The last spur gear in a robot cleaner's wheel drive turns an upright spindle at about 136 rpm. Heights are from the face on which the gear sits.

- Spindle: 3 mm steel, knurled above a collar 4.4 mm across; the collar's top is height 0.
- Mating pinion: nylon, 14 teeth, module 0.5, 20 degrees, profile shifted by +0.3 module. Its axis is 11 mm away, and its teeth run from -0.9 to 3.6.
- Directly above the pinion, from 3.6, is a worm wheel of 6.5 mm radius on the same shaft.
- The reduction is 14:30.
- The case roof, at 8.9, has the spindle's upper bearing and must stop the spindle from lifting.
- Torque: 16 mN m as the robot turns from a wall, and 82 for a second if a wheel jams.
- Greased for life.

Thirty teeth of module 0.5 give the ratio. As the pinion is shifted by +0.3, this gear takes -0.3, and the standard centre distance of 11 mm still holds.

The teeth are 3.4 mm wide and so pass 0.2 mm under the worm wheel. In a jam they carry 82 / 7.5 = 11 N. With a form factor near 0.3, that bends them at 11 / (3.4 x 0.5 x 0.3) = 22 MPa, which acetal stands for a second. Acetal also runs well against the nylon pinion.

A slim hub, 5.8 mm across, continues up past the worm wheel to 8.8 mm. It ends 0.1 mm below the roof, where it stops the spindle from rising, and it gives the knurl a long grip. The knurl carries the torque, so the bore is only 0.02 mm under size. The gear is moulded, with the gate on its underside, clear of the collar.

The model, in FreeCAD:

```python
"""Output gear."""

import FreeCAD as App
import Part
from FreeCAD import Vector
from math import acos, cos, degrees, pi, radians, sin, tan

KNURLED = 0.02


def polar(r, angle):
    return Vector(r * cos(radians(angle)), r * sin(radians(angle)), 0)


MODULE, BACKLASH = 0.5, 0.12
OUTPUT_TEETH = 30
SHIFT = 0.3
SPINDLE_D = 3
SHAFT_COLLAR = (4.4, 0.9)
CASE_ROOF = 39.2
BEARING_TOP = 29.3
GEAR_Z = BEARING_TOP + 0.1
OUTPUT_Z = GEAR_Z + SHAFT_COLLAR[1]
GEAR_FACE = 3.4


def flank(teeth, module, shift):
    """Radius and half angle of a 20 degree involute tooth at its root, foot, middle and tip."""
    pitch, pressure = module * teeth / 2, radians(20)
    base, root, tip = pitch * cos(pressure), pitch - (1.25 - shift) * module, pitch + (1 + shift) * module
    thick = module * (pi / 2 + 2 * shift * tan(pressure)) - BACKLASH / 2
    half = lambda r: thick / (2 * pitch) + tan(pressure) - pressure - tan(acos(base / r)) + acos(base / r)
    foot = max(base, root + 0.25 * module)
    return [(root, half(foot) + 0.12 * module / root), *((r, half(r)) for r in (foot, (foot + tip) / 2, tip))]


def toothed(teeth, points):
    edges = []
    for k in range(teeth):
        at = lambda i, side, n=k: polar(points[i][0], 360 * n / teeth + side * degrees(points[i][1]))
        edges += [Part.LineSegment(at(0, -1), at(1, -1)).toShape(),
                  Part.Arc(at(1, -1), at(2, -1), at(3, -1)).toShape(),
                  Part.LineSegment(at(3, -1), at(3, 1)).toShape(),
                  Part.Arc(at(3, 1), at(2, 1), at(1, 1)).toShape(),
                  Part.LineSegment(at(1, 1), at(0, 1)).toShape(),
                  Part.LineSegment(at(0, 1), at(0, -1, k + 1)).toShape()]
    return Part.Face(Part.Wire(edges))


def spur(teeth, shift=0):
    return toothed(teeth, flank(teeth, MODULE, shift))


def bore(d, z0, z1, lead=0.3):
    """A through hole with a lead-in at both ends."""
    r = d / 2
    hole = Part.makeCylinder(r, z1 - z0, Vector(0, 0, z0))
    return hole.multiFuse([Part.makeCone(r + lead, r, lead, Vector(0, 0, z0)),
                           Part.makeCone(r, r + lead, lead, Vector(0, 0, z1 - lead))])


def boss(d, root, tip):
    """A round boss, d across at its tip."""
    height = tip - root
    return Part.makeCone(d / 2 + height * tan(radians(0.6)), d / 2, height, Vector(0, 0, root))


hub = CASE_ROOF - 0.1 - OUTPUT_Z
gear = spur(OUTPUT_TEETH, -SHIFT).extrude(Vector(0, 0, GEAR_FACE))
gear = gear.fuse(boss(5.8, 1, hub)).removeSplitter()
gear = gear.cut(bore(SPINDLE_D - KNURLED, 0, hub))

result = gear.removeSplitter()
Part.show(result)
```
